Halfway along a small tracked vehicle, a stub axle carries a solid wheel that hides everything behind it from outside. This piece joins the axle to the 4 mm side wall, which has a 16.5 mm hole for the axle and four 9 mm holes round it, 48 apart along and 36 high. The axle's 15.85 spigot is 11 long and should reach 3 into the wall. Landing on a kerb lifts the wheel with 2,200 N, 88 mm from the wall. The wall's lower edge is 35 below the axle, and nothing may hang under it. Mud and water get everywhere. Each year takes 300.

Since the wheel blocks the outside, the screws have to come from inside the hull, and the plate itself must hold the threads. At 8 mm thick it gives M8 one diameter of thread, and it lets the 11 mm spigot pass through and 3 into the wall, which centres it.

S355 is laser cut, tapped, welded to the axle and zinc plated. The plate is 72 × 60 with 8 mm corners. That leaves 12 mm beyond each screw's centre and keeps the lower edge 5 above the wall's.

A landing tips the plate about its upper edge with 2,200 × 88 = 194 N m. The lower screws take about 1.9 kN each, far below an M8's preload. Half of the 176 N m at the plate's face bends the 56 mm beside the 16 mm hole: 88,000 / 597 = 147 MPa.

The model, in CadQuery:

```python
"""Road wheel plate."""

import cadquery as cq

PLATE_T = 8  # this plate
ROAD_AXLE = dict(spigot=16)
ROAD_PLATE, ROAD_SCREWS = (72, 60), (48, 36)
PLATE_R = 8


result = (
    cq.Workplane("XY")
    .rect(*ROAD_PLATE)
    .extrude(PLATE_T)
    .edges("|Z")
    .fillet(PLATE_R)
    .faces(">Z")
    .workplane(origin=(0, 0, PLATE_T))
    .hole(ROAD_AXLE["spigot"])
    .faces(">Z")
    .workplane(origin=(0, 0, PLATE_T))
    .rarray(*ROAD_SCREWS, 2, 2)
    .hole(8)  # tapped M8
)
```
